A pump motor sits on an aluminium plate inside a sealed housing and gives off 10 W. The only way out is through the plastic lid above, which pool water of up to 35 °C cools. Fill the gap between plate and lid so that it adds no more than 2 K.

The plate is 108 x 78 mm, and the gap is 0.85 mm once its screws are tight. From the plate's centre, these pass through the gap:
- four lid spigots, 7 mm across, at (±44, ±28)
- two 3 mm pegs at (±26, 10.5)
- the 5 mm motor shaft at (0, 10.5)

The motor's own screw heads are flush. Both faces are flat but as-moulded or as-stamped, so expect small unevenness. The place is dry. One per robot, 60,000 a year, laid in by hand.

Air in this gap would cost about 45 K, so it has to be filled with something soft that conducts. I take silicone sheet filled to 1 W/m K, 1 mm thick. The screws squeeze it to 0.85 mm, and those 15% take up the unevenness of both faces.

The pad measures 104 x 74 mm, 2 mm inside the plate all round, so a pad laid slightly off still doesn't hang over. About 7,300 mm² remain after the holes: 0.00085 / (1 x 0.0073) = 0.12 K/W, or 1.2 K at 10 W.

All seven holes are 8 mm. That clears the spigots by 0.5 mm a side and the pegs and shaft by more, and the die needs only one size of punch. A flat outline with 4 mm corners is cut from sheet in one stroke.

CAD program (OpenSCAD, mm):

```openscad
// Soft silicone filled to 1 W/m K, squeezed between the pump plate and the lid.

$fn = 96;

eps = 0.01;

PUMP_Y = -17.5;
BOX_Y = -28;
HEAT_PAD = [104, 74, 1];
PAD_HOLE = 8;
PLATE_PUMP = [0, PUMP_Y - BOX_Y];  // these three from the plate's middle
PLATE_SCREWS = [for (i = [1, -1], j = [1, -1]) [i * 44, j * 28]];
PLATE_PEGS = [for (s = [1, -1]) [s * 26, PLATE_PUMP[1]]];
CLOTH_R = 4;

module cloth(w, l, t) {
    linear_extrude(t)
        offset(r = CLOTH_R)
            square([w - 2 * CLOTH_R, l - 2 * CLOTH_R], center = true);
}

module heat_pad() {
    difference() {
        cloth(HEAT_PAD[0], HEAT_PAD[1], HEAT_PAD[2]);
        for (at = concat([PLATE_PUMP], PLATE_SCREWS, PLATE_PEGS))
            translate([at[0], at[1], -eps])
                cylinder(d = PAD_HOLE, h = HEAT_PAD[2] + 2 * eps);
    }
}

heat_pad();
```
